The body of a carriage that runs round a circular track. Datum: the track's lower outer edge; x outward, y along the track, z up. The track is 6 mm thick.

- A 26 mm gearmotor stands at (16, 0), from z = 4.5 to 92.5, with its pinion below, in mesh with a rack under the track. Its rocker reaches from y = −34 to 46 and up to z = 35, and swings 7.2° on an 8 mm shoulder screw with M6 thread, entering upward at (9.5, 38), z = 36. It rests against x = 1.5.
- The roller base hangs below z = 8 on M5 screws at (14.45, ±50.5) and (40, ±50.5).
- A probe module seats at x = 32 on two 6 mm dowels, 4 mm proud, at y = 48, z = 44 and 90, and is clamped by an M6 lever at y = 38, z = 85. It brings 67 N m about x.
- An M8 × 1 sensor looks inward at y = −38, z = 16.
- A cover closes the front at x = 46, on M4 screws at (y, z) = (−50.5, 30), (49.5, 30) and (23, 78). Two more M4 screws, at y = −50.5, z = 49 and 83, hold a cable bridge in front of it.
- Two M8 × 1.25 cable glands: the motor's in the side at y = 55, at x = 10, z = 86; the sensor's in the side at y = −55, at x = 24, z = 16.
- Light; water that gets in must drain; three a year.

Motor pivot, rollers and probe module must keep their places to one another, so I cut them all into a single 6061 block, 110 × 90 × 48.5 mm. At three a year, milling from solid is the sensible way.

The motor's bay opens to the front for the cover, and downward for the pinion. Its floor at x = 1.5 is the rocker's stop. The side walls are 9 mm, because the M5 screws of the base run up inside them; the top wall is 4 mm.

The shoulder screw's end sits in a close 8 mm seat, 4 mm deep, which keeps bending off its thread.

The dowels are 46 mm apart, so 67 N m puts about 1,450 N on each. They stand 4 mm proud, so it acts 2 mm outside the hole and tips the dowel as well. Over ten millimetres of depth the mean pressure is 24 MPa, and the peak at the mouth 24 × (1 + 6 × 7 / 10) = 125 MPa, under half the 276 MPa at which 6061-T6 yields. The lever then only clamps.

A pocket from behind and thinner areas of floor and side wall save weight where nothing is fixed.

The model, in build123d:

```python
"""Drive block."""

import math
from build123d import *

TRACK_R = 600
VEE_LAND = 1  # tip of the 90 degree running edges
BLOCK_X0, BLOCK_X1, BLOCK_Y, BLOCK_Z0, BLOCK_Z1, BLOCK_WALL = -2.5, 46, 55, 8, 98, 4
BLOCK_FLOOR = BLOCK_X0 + BLOCK_WALL  # the rocker's stop
PIVOT_X, PIVOT_Y, PIVOT_Z = 9.5, 38, 36  # near the teeth's line of action, so that they part freely
PIVOT_D = 8
PIVOT_SEAT = 4
PIVOT_THREAD = 11
LEVER_Y, LEVER_Z, TONGUE_X, TONGUE_Y, TONGUE_Z = 38, 85, 32, 28, 38
TONGUE_DOWEL_D, TONGUE_DOWEL_Y, TONGUE_DOWEL_Z = 6, 48, (44, 90)
TONGUE_PLAY = 0.2
COVER_SCREWS = [(-50.5, 30), (49.5, 30), (23, 78)]
BRIDGE_Y = -50.5
BRIDGE_Z = 66
BRIDGE_PITCH = 34
SENSOR_Y = -38
SENSOR_Z = 16
MOTOR_LEAD, SENSOR_LEAD = (10, 86), (24, SENSOR_Z)  # x and z of the cable holes in the block's sides
LEAD_NICHE = 7  # the bay's wall steps back, and gives that lead room to bend
ROLLER_APEX = 16
ROLLER_Y = 50.5
OUTER_ROLLER_X = math.sqrt((TRACK_R + VEE_LAND / 2 + ROLLER_APEX + 0.02) ** 2 - ROLLER_Y ** 2) - TRACK_R
BASE_SCREWS = [(x, y) for x in (OUTER_ROLLER_X, 40) for y in (-ROLLER_Y, ROLLER_Y)]  # the roller base hangs on them
PITCHES = {2: 0.4, 2.5: 0.45, 3: 0.5, 4: 0.7, 5: 0.8, 6: 1, 8: 1.25, 10: 1.5}
LEAD_IN, POINT = 0.3, math.tan(math.radians(31))
PX = (1, 0, 0)
MX = (-1, 0, 0)
PY = (0, 1, 0)
MY = (0, -1, 0)
PZ = (0, 0, 1)
CUT = Mode.SUBTRACT
HOLES = []  # every hole made so far, for the drilling programs


def aim(at, way):
    """A place whose z points along way."""
    return Plane(at, z_dir=way).location


def outline(plane, corners):
    """A sketch through corners (u, v) or (u, v, radius)."""
    with BuildSketch(plane) as shape:
        Polygon(*[c[:2] for c in corners], align=None)
        for c in corners:
            if len(c) > 2 and c[2]:
                fillet(shape.vertices().sort_by_distance((c[0], c[1], 0))[0], c[2])
    return shape.sketch


def rect(u0, u1, v0, v1, r=0):
    return [(u0, v0, r), (u1, v0, r), (u1, v1, r), (u0, v1, r)]


def prism(axis, low, high, corners, mode=Mode.ADD):
    """Extrudes corners along an axis; they are (y, z) for X, (x, z) for Y and (x, y) for Z."""
    plane, way = {"X": (Plane.YZ.offset(low), PX), "Y": (Plane.XZ.offset(-low), PY), "Z": (Plane.XY.offset(low), PZ)}[axis]
    extrude(outline(plane, corners), amount=high - low, dir=way, mode=mode)


def turned(points, mode=Mode.ADD):
    """Revolves points (diameter, z) about z."""
    revolve(outline(Plane.XZ, [(d / 2, *rest) for d, *rest in points]), Axis.Z, mode=mode)


def hole(steps, way, places, **data):
    """Cuts a hole of steps (diameter, depth) along way at each place."""
    with BuildPart() as cutter:
        turned([(0, 0), *steps])
    add([aim(at, way) * cutter.part for at in places], mode=CUT)
    HOLES.extend(dict(data, at=tuple(at), way=tuple(way), mouth=steps[0][0]) for at in places)


def drilled(d, depth, way, *places, through=True):
    end = [(d, depth + 0.01), (0, depth + 0.01)] if through else [(d, depth), (0, depth + POINT * d / 2)]
    hole([(d, 0), *end], way, places, kind="drill", d=d, depth=depth, through=through)


def tapped(m, depth, way, *places, through=False, pitch=None):
    pitch = pitch or PITCHES[m]
    core, drill_depth = round(m - pitch, 2), depth + 2 * pitch
    end = [(0, depth + 0.01)] if through else [(core, depth), (core, drill_depth), (0, drill_depth + POINT * core / 2)]
    hole([(m, 0), (m, depth + 0.01 * through), *end], way, places, kind="tap", d=m, pitch=pitch, depth=depth, through=through)


def reamed(d, depth, way, *places, through=True):
    """An H7 hole with its lead-in."""
    core = round(d - 0.2, 1)
    end = [(0, depth + 0.01)] if through else [(core, depth), (core, depth + 0.6), (0, depth + 0.6 + POINT * core / 2)]
    hole([(d + 2 * LEAD_IN, 0), (d, LEAD_IN), (d, depth + 0.01 * through), *end], way, places, kind="ream", d=d, depth=depth, through=through)


def recessed(d, depth, way, *places, fit=False):
    """A flat-bottomed counterbore, or a bored seat with its lead-in."""
    mouth = [(d + 2 * LEAD_IN, 0), (d, LEAD_IN)] if fit else [(d, 0)]
    hole([*mouth, (d, depth), (0, depth)], way, places, kind="bore" if fit else "recess", d=d, depth=depth, through=False)


bay_y, side = 18, BLOCK_Y - 9
niche = [(bay_y, MOTOR_LEAD[1] - LEAD_NICHE, 2), (bay_y + LEAD_NICHE, MOTOR_LEAD[1] - 1, 6), (bay_y + LEAD_NICHE, BLOCK_Z1 - BLOCK_WALL, 6)]
with BuildPart() as block:
    prism("X", BLOCK_X0, BLOCK_X1, rect(-BLOCK_Y, BLOCK_Y, BLOCK_Z0, BLOCK_Z1, 2))
    bay = [(-side, 0), (side, 0), (side, PIVOT_Z, 5.5), (bay_y, PIVOT_Z, 2), *niche, (-side, BLOCK_Z1 - BLOCK_WALL, 5.5)]
    prism("X", BLOCK_FLOOR, BLOCK_X1, bay, CUT)  # motor and rocker
    prism("Z", BLOCK_Z0, PIVOT_Z, [(BLOCK_FLOOR, bay_y), (BLOCK_X1, bay_y), (BLOCK_X1, side), (BLOCK_FLOOR, side, 4.2)], CUT)  # the rocker's eye
    wall, ledge = TONGUE_Y - TONGUE_PLAY, TONGUE_Z - TONGUE_PLAY
    prism("X", TONGUE_X, BLOCK_X1, [(wall, PIVOT_Z - 6), (side, PIVOT_Z - 6), (side, ledge), (BLOCK_Y, ledge), (BLOCK_Y, BLOCK_Z1), (wall, BLOCK_Z1)], CUT)
    y0, y1, y2, z0, z1, z2 = bay_y + BLOCK_WALL, PIVOT_Y - 7, BLOCK_Y - BLOCK_WALL, PIVOT_Z + BLOCK_WALL, PIVOT_Z + 23, MOTOR_LEAD[1] - 9
    prism("X", BLOCK_X0, TONGUE_X - BLOCK_WALL, [(y0, z0, 4.2), (y1, z0, 4.2), (y1, z1, 3), (y2, z1, 5.5), (y2, z2, 5.5), (y0, z2, 5.5)], CUT)  # saves weight
    prism("X", BLOCK_FLOOR, BLOCK_X1, rect(3 - BLOCK_Y, 0, BRIDGE_Z - 12, BRIDGE_Z + 12, 5.5), CUT)  # as does the thinner wall between the bridge's screws
    prism("X", BLOCK_FLOOR - 1.5, BLOCK_FLOOR, rect(-side, bay_y, PIVOT_Z + BLOCK_WALL, BLOCK_Z1 - BLOCK_WALL, 5.5), CUT)  # and the thinner floor behind the motor
    tapped(4, 10, MX, *[(BLOCK_X1, y, z) for y, z in COVER_SCREWS], *[(BLOCK_X1, BRIDGE_Y, BRIDGE_Z + s * BRIDGE_PITCH / 2) for s in (-1, 1)])
    tapped(6, 14, MX, (TONGUE_X, LEVER_Y, LEVER_Z))
    reamed(TONGUE_DOWEL_D - 0.02, 10.5, MX, *[(TONGUE_X, TONGUE_DOWEL_Y, z) for z in TONGUE_DOWEL_Z], through=False)
    tapped(8, BLOCK_WALL, PX, (BLOCK_X0, SENSOR_Y, SENSOR_Z), through=True, pitch=1)
    tapped(5, 13, PZ, *[(x, y, BLOCK_Z0) for x, y in BASE_SCREWS])
    recessed(PIVOT_D, PIVOT_SEAT, PZ, (PIVOT_X, PIVOT_Y, PIVOT_Z), fit=True)
    tapped(6, PIVOT_THREAD + 2, PZ, (PIVOT_X, PIVOT_Y, PIVOT_Z + PIVOT_SEAT))
    drilled(6.75, BLOCK_Y - bay_y, MY, (MOTOR_LEAD[0], BLOCK_Y, MOTOR_LEAD[1]))
    tapped(8, 10, MY, (MOTOR_LEAD[0], BLOCK_Y, MOTOR_LEAD[1]))
    tapped(8, BLOCK_Y - side, PY, (SENSOR_LEAD[0], -BLOCK_Y, SENSOR_LEAD[1]), through=True)

result = block.part
```
